One of two parallel beams in a robot's arm, held at its root and 1,632 mm long. A trolley runs along its top on a 20 mm wide rail, from 165 to 1,535 mm from the root, with M5 screws every 60 mm from 190 mm on. The rail's middle lies 3 mm off the beam's, toward the other beam. The rail is bedded on 3 mm of poured resin. The trolley presses down with up to 600 N, as far out as 1,400 mm, and the beam may sag by 2 mm there. A belt drive is bolted to the inner side 104 mm from the root by four M10 screws, 30 x 56 mm apart at mid-height; their threads are in a 15 mm plate behind that side. A sheet cover is screwed to the outer side with M5, 28 mm above the underside, every 271 mm from 263.5 mm on. Sixty a year.

Sag decides the section. A 100 x 50 x 5 tube has a second moment of 1.62 × 10⁶ mm⁴ and sags by 600 × 1,400³ / (3 × 210,000 × 1.62 × 10⁶) = 1.6 mm. An 80 x 40 x 4 tube would sag by about 4 mm. The stress at the root is only 26 MPa, so S235 is enough.

The closed shape also resists twisting, since the drive pulls on one side. Its 5 mm wall gives the rail's and the cover's M5 screws a full diameter of thread, so neither needs nuts inside the tube. The rail's row lies 3 mm off the middle, toward the other beam.

For the drive, the inner wall has four 11 mm holes and two of 14 mm. Through those two the threaded plate is plug welded to the wall, so it stays put when the screws are out.

The tube is sawn to length, and the plug-weld holes and the drive's four 11 mm holes are drilled. Screws through these four hold the threaded plate in line while it is welded. All other holes wait until the arm is welded, because welding would pull them out of line. The resin makes up for a top that is not quite straight.

The part in FreeCAD (millimetres):

```python
"""Belt beam. The origin is the middle of its root's section; it runs toward -y, with z up and its inner side toward +x."""

import FreeCAD as App
import Part
from FreeCAD import Vector

CLEAR = {3: 3.4, 4: 4.5, 5: 5.5, 6: 6.6, 8: 9, 10: 11, 12: 13.5, 16: 17.5}
RAIL_PITCH = 60
RAIL_25 = dict(w=23, h=22, screw=6, sink=(11, 9), block=(84, 48, 40), under=5.5, holes=(35, 35), tap=8)
RAIL_20 = dict(w=20, h=17.5, screw=5, sink=(9.5, 8.5), block=(92, 44, 30), under=4.6, holes=(50, 32), tap=6)
BED_T = 3


def grid(x, y, cx=0, cy=0):
    """The four corners at plus and minus x and y about a centre."""
    return [(cx + i * x, cy + j * y) for i in (-1, 1) for j in (-1, 1)]


COLUMN_W = 250
COLUMN_Y = -40
FACE_Y = COLUMN_Y - COLUMN_W / 2
CARRIAGE_T = 20
BLOCK_SEAT_DEPTH = 3
LIFT_RAIL_Y = FACE_Y - BED_T
CARRIAGE_Y = LIFT_RAIL_Y - RAIL_25["block"][2] + BLOCK_SEAT_DEPTH
ROOT_T = 15
ROOT_Y = CARRIAGE_Y - CARRIAGE_T
BEAM_W, BEAM_H, BEAM_WALL, BEAM_R, BEAM_L, BEAM_X, BEAM_Z = 50, 100, 5, 8, 1632, 121, 1266
BEAM_Y = ROOT_Y - ROOT_T
BEAM_TOP = BEAM_Z + BEAM_H
COVER_SCREW_Z = 1294
COVER_SCREW_PITCH = 271
COVER_SCREW_Y = [ROOT_Y - ROOT_T / 2 - COVER_SCREW_PITCH * k for k in range(7)]
ARM_RAIL_X, ARM_RAIL_Y, ARM_RAIL_L, ARM_RAIL_END = 118, -405, 1370, 25
ARM_RAIL_Z = BEAM_TOP + BED_T
BELT_BACK = 2.2
PULLEY_D = 62.3
DRIVE_Y = -344
DRIVE_DROP = 128
DRIVE_SCREWS = grid(15, 28, 0, -DRIVE_DROP)
PLUG_WELD_D = 14
PLUG_WELDS = (-14, 14)
DECK_SIZE = (282, 202, 12)
DECK_Z = ARM_RAIL_Z + RAIL_20["block"][2]
DECK_TOP = DECK_Z + DECK_SIZE[2]
PULLEY_Z = DECK_TOP + BELT_BACK + PULLEY_D / 2


def rail_holes(length, end):
    return [end + RAIL_PITCH * k for k in range(int((length - 2 * end) // RAIL_PITCH) + 1)]


def bores(places, diameter, depth):
    """Flat-bottomed holes that go in against each place's normal."""
    return [Part.makeCylinder(diameter / 2, depth, point, normal * -1) for point, normal in places]


def rounded_bar(w, h, r, length):
    """A bar from the origin toward -y, with its long edges rounded."""
    bar = Part.makeBox(w, length, h, Vector(-w / 2, -length, -h / 2))
    return bar.makeFillet(r, [e for e in bar.Edges if abs(e.Length - length) < 1e-6])


def top(x, y):
    return Vector(x, y - BEAM_Y, BEAM_H / 2), Vector(0, 0, 1)


def wall(s, y, z):
    return Vector(s * BEAM_W / 2, y - BEAM_Y, z - BEAM_Z - BEAM_H / 2), Vector(s, 0, 0)


side = -1

outer = rounded_bar(BEAM_W, BEAM_H, BEAM_R, BEAM_L)
inner = rounded_bar(BEAM_W - 2 * BEAM_WALL, BEAM_H - 2 * BEAM_WALL, BEAM_R - BEAM_WALL, BEAM_L)
tube = outer.cut(inner)

holes = bores([top(side * (ARM_RAIL_X - BEAM_X), ARM_RAIL_Y - y) for y in rail_holes(ARM_RAIL_L, ARM_RAIL_END)], 5, BEAM_WALL)
holes += bores([wall(side, y, COVER_SCREW_Z) for y in COVER_SCREW_Y[1:]], 5, BEAM_WALL)
holes += bores([wall(1, DRIVE_Y + y, PULLEY_Z + z) for y, z in DRIVE_SCREWS], CLEAR[10], BEAM_WALL)
holes += bores([wall(1, DRIVE_Y, PULLEY_Z - DRIVE_DROP + z) for z in PLUG_WELDS], PLUG_WELD_D, BEAM_WALL)

result = tube.cut(holes)
Part.show(result)
```
